- Links a swing arm to a touch display of about 1 kg, with a friction pivot at each end.
- Datum: the swivel's axis on the face of the arm's lowered end; X right, Y rear, Z up. The arm runs to the right, 20.5 degrees toward the front; 22 mm along it from the axis, it steps up to Z 11.
- Swivel, 90 degrees about Z: a 1.6 mm washer lies on the arm. A shoulder screw, 6 mm across and 10 mm long, clamps through three disc springs, 12.5 mm across and 2.4 mm high together. Two 4 mm stop pins stand 4 mm above the arm, left and right of the axis on an 8.5 mm radius. From the place drawn, the post turns clockwise, seen from above.
- Tilt, about X: axis at Y −21, Z 54. The display's mount turns against a face at X 0, to the right of it. That face needs an M5 thread and two 4 mm stop pins, one in front of the axis and one behind it, on an 8.5 mm radius. The mount's plate passes 14 mm in front of the axis.
- Users push the display with about 20 N.
- Visible, wiped daily; 100 a year.

Two axes at right angles, 54 mm apart in height, need faces that are square to each other. The post is milled from one block of 6061 and anodised black. A bent sheet would be too thin for the threads and the stop pins.

The foot is an eye of 12 mm radius, from Z 1.6 to 11. A 13 mm recess, 3.4 mm deep, holds the disc springs and leaves 6 mm of metal under them. From below, two curved slots, 4.4 mm wide and 3 mm deep, run over the arm's pins and stop the swivel after 90 degrees.

An upright of 12 × 16 mm stands at the front left of the foot, so its right face lies at X 0. Its rounded top, 12 mm in radius about the tilt axis, stays 2 mm clear of the mount's plate. The 12 mm thickness takes the M5 thread and the pressed pins.

Strength is no issue: 20 N pushed to the rear at the tilt axis, on a 43 mm lever, gives under 2 MPa. The pivots set the sizes.

CAD program (CadQuery, mm):

```python
"""Screen post."""

import math
import cadquery as cq

PRESS = 0.02  # holes for pins and shafts that are pressed in are reamed so much under
BAND_TOP = 354
ARM_PIVOT = (-28, 57, 343)
ARM_W = 16
LUG_R = 12
LUG_T = 12
PIVOT_WASHER, PIVOT_SHOULDER, DISCS, DISC_H = 1.6, 10, 3, 0.8  # three discs in series give 600 N over 0.6 of travel
STOP_R, STOP_D, STOP_ANGLES = 8.5, 4, (0, 180)
EYE_TOP = BAND_TOP - ARM_PIVOT[2]
TILT_Y = -21
TILT_Z = 54
SWIVEL_RANGE = (-90, 0)


def polar(r, angle):
    return r * math.cos(math.radians(angle)), r * math.sin(math.radians(angle))


def stop_arcs(r, swing):
    """The arcs in which two stop pins run."""
    width = STOP_D + 0.4
    spare = math.degrees((width - STOP_D) / 2 / r)
    arcs = cq.Workplane("XY")
    for pin in STOP_ANGLES:
        start, middle, end = [pin + a for a in (spare - swing[1], -sum(swing) / 2, -spare - swing[0])]
        (sx, sy), (ex, ey) = polar(r, start), polar(r, end)
        (sdx, sdy), (edx, edy) = polar(width / 2, start - 90), polar(width / 2, end + 90)
        inner, outer = r - width / 2, r + width / 2
        arcs = (
            arcs.moveTo(*polar(outer, start))
            .threePointArc(polar(outer, middle), polar(outer, end))
            .threePointArc((ex + edx, ey + edy), polar(inner, end))
            .threePointArc(polar(inner, middle), polar(inner, start))
            .threePointArc((sx + sdx, sy + sdy), polar(outer, start))
            .close()
        )
    return arcs.extrude(PIVOT_WASHER + 3)


y0, y1 = TILT_Y - ARM_W / 2, TILT_Y + ARM_W / 2

foot = (
    cq.Workplane("XY", origin=(0, 0, PIVOT_WASHER))
    .circle(LUG_R)
    .extrude(EYE_TOP - PIVOT_WASHER)
    .union(
        cq.Workplane("XY", origin=(0, y0 / 2, PIVOT_WASHER))
        .rect(2 * LUG_R, -y0)
        .extrude(EYE_TOP - PIVOT_WASHER)
    )
)

upright = (
    cq.Workplane("YZ", origin=(-LUG_T, 0, 0))
    .polyline([
        (y0, EYE_TOP - 1),
        (y1 + 5, EYE_TOP - 1),
        (y1 + 5, EYE_TOP),
        (y1, EYE_TOP),
        (y1, TILT_Z),
        (y0, TILT_Z),
    ])
    .close()
    .extrude(LUG_T)
    .edges("|X")
    .edges(cq.selectors.NearestToPointSelector((-LUG_T / 2, y1, EYE_TOP)))
    .fillet(3.5)
    .union(
        cq.Workplane("YZ", origin=(-LUG_T, TILT_Y, TILT_Z))
        .circle(LUG_R)
        .extrude(LUG_T)
    )
)
upright = (
    upright.edges("|X")
    .edges(cq.selectors.BoxSelector(
        (-LUG_T, TILT_Y - LUG_R, TILT_Z - LUG_R),
        (0, TILT_Y + LUG_R, TILT_Z - 1),
    ))
    .fillet(6)
)

post = foot.union(upright)

# The moving side: the bore, a recess for the disc springs, and room for the stop pins.
post = (
    post.copyWorkplane(cq.Workplane("XY", origin=(0, 0, EYE_TOP)))
    .pushPoints([(0, 0)])
    .cboreHole(6, 13, EYE_TOP - PIVOT_SHOULDER + DISCS * DISC_H, EYE_TOP)
    .cut(stop_arcs(STOP_R, SWIVEL_RANGE))
)

# The fixed side of a friction pivot: the shoulder screw's thread and the holes of two stop pins.
tilt_pivot = cq.Workplane("YZ", origin=(0, TILT_Y, TILT_Z))
post = (
    post.copyWorkplane(tilt_pivot)
    .pushPoints([(0, 0)])
    .hole(5, LUG_T)
    .copyWorkplane(tilt_pivot)
    .pushPoints([polar(STOP_R, a) for a in STOP_ANGLES])
    .hole(STOP_D - PRESS, LUG_T)
)

result = post
```
